- A cable trolley hangs on an I-beam by wheels on the lower flange. This part keeps its two side plates apart and stops the trolley from lifting off or tipping.
- Datum: the beam's middle and its underside.
- The plates' inner faces stand at 43 mm each side of the middle. Each plate is 3 mm thick.
- An M8 bolt passes through both plates, in 9 mm holes, and this part, 9 mm below the beam's underside. It may clamp with 16 kN.
- The part must pass freely under the beam in normal running, yet meet it after a lift of only a millimetre or so.
- Mine air, damp and dusty.
- 480 a year, two to a trolley.

A plain length of tube over the bolt does both jobs. It is 86 mm long, the distance between the plates, so the bolt can be pulled tight without bending them inward.

The outside diameter comes from the gap to the beam. With its centre 9 mm down, a 16 mm tube has its top 1 mm below the underside. Centred there, it runs clear, but touches as soon as the trolley lifts. The bore is 9 mm, like the plates' holes, so the M8 bolt still drops through easily.

A 10 mm bore would be too loose. The tube would have 1 mm of play on the bolt and the bolt 0.5 mm in the plates, so the tube could be clamped 1.5 mm too high, where it fouls the beam. With the 9 mm bore each has 0.5 mm, and a tube pushed right up would still touch. So the bolt must be tightened with the tube hanging on it: the tube then sits 0.5 mm below the bolt's centre, and its top lies 1 to 2 mm below the beam.

The 3.5 mm wall gives 137 mm² of steel. At 16 kN that is 116 MPa, well under the 235 MPa yield of S235. Sawing to length and removing burrs is all the work, and both ends must be square, since they set the trolley's width. Zinc plating keeps off rust.

The part in CadQuery (millimetres):

```python
"""Trolley tie. Joins the two sides just under the rail, one below each axle, so that the trolley can neither lift nor tip.

The origin is on the bolt's axis at one plate's inner face; z runs along the bolt to the other plate.
"""

import cadquery as cq

TROLLEY_X = 43
TIE_D = 16
TIE_WALL = 3.5  # leaves a bore of 9; the tube hangs on its M8 bolt while that is tightened

d = TIE_D
bore = TIE_D - 2 * TIE_WALL
length = 2 * TROLLEY_X

result = cq.Workplane("XY").circle(d / 2).circle(bore / 2).extrude(length)
```
